- Fixed body of a quick clamp, on top of a stand's base tube.
- Datum: the tubes' axis, at the height of the clamping stud.
- The base tube, 28 mm outside, comes from below and ends 10.5 mm under the datum. A 4 mm hole in its back, 17 mm under the datum, takes a headed pin 5 mm long.
- A 25 mm tube slides through, inside a slit nylon bush 28.1 mm across, standing from −9 to +7.2 mm. The bush has a tab to the right, 6 × 1.4 mm, reaching 16 mm out.
- A hinged jaw, 14.4 mm high, closes from the right. Its 4 mm hinge pin is 23 mm in front; its eye fills the upper half.
- An M5 stud crosses 21 mm behind, pulling 700 N against a 15 mm washer on the left.
- A stop ring above drops a tongue, 8 × 4 × 3.5 mm, 16 mm left of the axis.
- Load 380 N down; 3,000 a year.

Because the jaw swings on a hinge, this body never has to flex, and zinc die casting will do. It is a socket below and half a ring above.

The socket is bored for the base tube, 13.5 mm deep, with bonding clearance. A 1.5 mm land stops the tube and carries the bush on its other side. A flat pad behind seats a headed pin that backs up the bond.

The half ring is bored to 28.05 mm, so it bears evenly on its side of the bush. It stops 3 mm short of the centre plane, which lets the jaw keep closing. In front, a knuckle of half height meets the jaw's eye; behind, an ear takes the stud, with a flat end for the washer. The stud's 700 N becomes 700 × 44 / 23 = 1,340 N on the bush.

Two notches remain: one for the bush's tab, one in the top for the stop ring's tongue. The outside is powder coated.

The model, in FreeCAD:

```python
"""Height clamp."""

from math import radians, sqrt, tan
import FreeCAD as App
import Part
from FreeCAD import Vector

SLIDER_D = 25
BASE_D = 28
CLAMP_BOTTOM, CLAMP_SOCKET_D, CLAMP_END = -24, 33, -17.3
CLAMP_SEAT = -10.5
BUSH_SEAT = -9
CLAMP_PIN_Z = -17
CLAMP_PAD = 17.9
TAB_W = 6
TAB_R = 16
CATCH_W, CATCH_T, CATCH_H, CATCH_X = 8, 4, 3.5, -16  # the stop ring's tongue, which drops into a notch of the clamp
COLLAR_D = 38
BAND_H, BAND_GAP, KNUCKLE_X, KNUCKLE_D, BAND_BOLT_X, BAND_EAR = 15, 3, -23, 12, 21, 13
JAW_BORE = 28.05
JAW_BOSS_D = 13
RIVET_HOLE = 4.1
PIN_D = 4
BOND = 0.12
PLAY = 0.2
DRAFT = 1
CORE_DRAFT = 2
CORE_STOCK = 0.6
LEAD_IN = 0.5
CLAMP_TOP = BAND_H / 2
CLAMP_JAWS = App.Placement(Vector(0, 0, -CLAMP_TOP), App.Rotation(Vector(1, 1, 0), 180))  # turns the half ring over, with the hinge in front and the stud behind


def boss(d, start, end, draft=DRAFT):
    """A round boss, d across at start, that narrows toward end."""
    way = end - start
    return Part.makeCone(d / 2, d / 2 - way.Length * tan(radians(draft)), way.Length, start, way)


def core(d, start, end, draft=CORE_DRAFT):
    return boss(d, start, end, draft)


def bore(d, start, end):
    way = end - start
    return Part.makeCylinder(d / 2, way.Length, start, way)


def seat(d, start, end):
    """A bored seat for a tube, with a lead-in at start."""
    way = (end - start).normalize()
    lead_in = core(d + 2 * LEAD_IN, start, start + way * LEAD_IN, 45)
    return bore(d, start, end).fuse(lead_in)


def hanging(top, height, draft):
    """The outline, drawn down from z = 0 and narrowing by the draft."""
    bottom = top.makeOffset2D(-height * tan(radians(draft)), 2).Wires[0]
    return Part.makeLoft([top, bottom.translated(Vector(0, 0, -height))], True)


def wedges(width, depth, height, spread):
    """Two prisms on a width x depth foot at the origin: one spreads along x, the other along y."""
    x, y = width / 2, depth / 2
    along = Part.Face(Part.makePolygon([
        Vector(-x, -y, 0),
        Vector(x, -y, 0),
        Vector(x + spread, -y, height),
        Vector(-x - spread, -y, height),
        Vector(-x, -y, 0),
    ])).extrude(Vector(0, depth, 0))
    across = Part.Face(Part.makePolygon([
        Vector(-x, -y, 0),
        Vector(-x, y, 0),
        Vector(-x, y + spread, height),
        Vector(-x, -y - spread, height),
        Vector(-x, -y, 0),
    ])).extrude(Vector(width, 0, 0))
    return along, across


def notch(width, depth, height, draft):
    """A rectangular notch that widens upward, with conical corners."""
    spread = height * tan(radians(draft))
    along, across = wedges(width, depth, height, spread)
    up = Vector(0, 0, 1)
    corners = []
    for i, (x, y) in enumerate([(1, 1), (-1, 1), (-1, -1), (1, -1)]):
        corner = Part.makeCone(0, spread, height, Vector(0, 0, 0), up, 90)
        corner.rotate(Vector(0, 0, 0), up, 90 * i)
        corner.translate(Vector(x * width / 2, y * depth / 2, 0))
        corners.append(corner)
    return along.multiFuse([across] + corners).removeSplitter()


def fixed_jaw():
    """Half a ring, with the stud's ear and the hinge's knuckle. It is drawn hanging from z = 0, with the hinged jaw toward +y; CLAMP_JAWS turns it over into place."""
    r = COLLAR_D / 2
    ear = BAND_BOLT_X + JAW_BOSS_D / 2
    left = Vector(-sqrt(r**2 - BAND_GAP**2), -BAND_GAP, 0)
    right = Vector(sqrt(r**2 - BAND_EAR**2), -BAND_EAR, 0)
    band = Part.Wire([
        Part.Arc(left, Vector(0, -r, 0), right).toShape(),
        Part.makeLine(right, Vector(ear, -BAND_EAR, 0)),
        Part.makeLine(Vector(ear, -BAND_EAR, 0), Vector(ear, -BAND_GAP, 0)),
        Part.makeLine(Vector(ear, -BAND_GAP, 0), left),
    ])
    knuckle = Part.makePolygon([
        Vector(KNUCKLE_X - 3, -5, 0),
        Vector(-BASE_D / 2, -12, 0),
        Vector(-BASE_D / 2, -BAND_GAP - 1, 0),
        Vector(KNUCKLE_X, 0, 0),
        Vector(KNUCKLE_X - 3, -5, 0),
    ])
    jaw = hanging(band, BAND_H, DRAFT)
    low_edges = [e for e in jaw.Edges if e.CenterOfMass.z < -BAND_H + 0.01]
    jaw = jaw.makeFillet(JAW_BOSS_D / 2, [max(low_edges, key=lambda e: e.CenterOfMass.x)])
    jaw = jaw.multiFuse([
        hanging(knuckle, BAND_H / 2, 1.5),
        boss(KNUCKLE_D, Vector(KNUCKLE_X, 0, 0), Vector(KNUCKLE_X, 0, -BAND_H / 2), 1.5),
    ])
    return jaw.cut(core(KNUCKLE_D + 1.2, Vector(KNUCKLE_X, 0, -BAND_H), Vector(KNUCKLE_X, 0, -BAND_H / 2)))


def clamp_casting():
    """A socket for the base tube, and on it the fixed jaw."""
    r, socket, pad = COLLAR_D / 2, CLAMP_SOCKET_D / 2, CLAMP_PAD + (CLAMP_SEAT - CLAMP_PIN_Z) * tan(radians(DRAFT))
    body = Part.Face(Part.makePolygon([
        Vector(0, 0, CLAMP_BOTTOM),
        Vector(socket - 0.3, 0, CLAMP_BOTTOM),
        Vector(socket, 0, CLAMP_SEAT - 3),
        Vector(r - 0.1, 0, CLAMP_SEAT),
        Vector(r, 0, -CLAMP_TOP),
        Vector(0, 0, -CLAMP_TOP),
        Vector(0, 0, CLAMP_BOTTOM),
    ])).revolve(Vector(0, 0, 0), Vector(0, 0, 1), 360)
    body = body.makeFillet(0.8, [e for e in body.Edges if e.CenterOfMass.z < CLAMP_BOTTOM + 0.01])
    # seat for the pin's head
    pin_seat_h = CLAMP_SEAT - CLAMP_BOTTOM - 2
    along, across = wedges(2 * PIN_D, pad, -pin_seat_h, -pin_seat_h * tan(radians(DRAFT)))
    pin_seat = along.common(across)
    pin_seat.translate(Vector(0, pad / 2, CLAMP_SEAT))
    # notch for the bush's tab, open at the top
    tab_notch = notch(TAB_R + 2 * PLAY, TAB_W + 2 * PLAY, -BUSH_SEAT, CORE_DRAFT)
    tab_notch.translate(Vector(TAB_R / 2 + PLAY, 0, BUSH_SEAT))
    # notch for the stop ring's tongue
    catch_notch = notch(2 * CATCH_T, CATCH_W + PLAY, BAND_H, DRAFT)
    catch_notch.translate(Vector(CATCH_X + PLAY - CATCH_T, 0, CLAMP_TOP - CATCH_H - 0.5))

    jaw = fixed_jaw()
    jaw.Placement = CLAMP_JAWS
    casting = body.fuse(jaw)
    casting = casting.fuse(boss(JAW_BOSS_D - 0.8, Vector(1 - BAND_EAR, BAND_BOLT_X, 0), Vector(CLAMP_END, BAND_BOLT_X, 0)))
    casting = casting.fuse(pin_seat).removeSplitter()
    for tool in (
        core(6.4, Vector(CLAMP_END, BAND_BOLT_X, 0), Vector(1 - BAND_GAP, BAND_BOLT_X, 0), 1.5),
        core(BASE_D - CORE_STOCK, Vector(0, 0, CLAMP_BOTTOM), Vector(0, 0, CLAMP_SEAT), 1.5),
        core(BASE_D - 0.3, Vector(0, 0, CLAMP_TOP), Vector(0, 0, BUSH_SEAT), 1.5),
        core(SLIDER_D + 1.2, Vector(0, 0, BUSH_SEAT), Vector(0, 0, CLAMP_SEAT)),
        tab_notch,
        catch_notch,
    ):
        casting = casting.cut(tool)
    return casting


result = clamp_casting()
for tool in (
    seat(BASE_D + BOND, Vector(0, 0, CLAMP_BOTTOM), Vector(0, 0, CLAMP_SEAT)),
    seat(JAW_BORE, Vector(0, 0, CLAMP_TOP), Vector(0, 0, BUSH_SEAT)),
    bore(RIVET_HOLE, Vector(0, KNUCKLE_X, 0), Vector(0, KNUCKLE_X, -CLAMP_TOP)),
    bore(PIN_D, Vector(0, 0, CLAMP_PIN_Z), Vector(0, COLLAR_D, CLAMP_PIN_Z)),
):
    result = result.cut(tool)
result = result.removeSplitter()
Part.show(result)
```
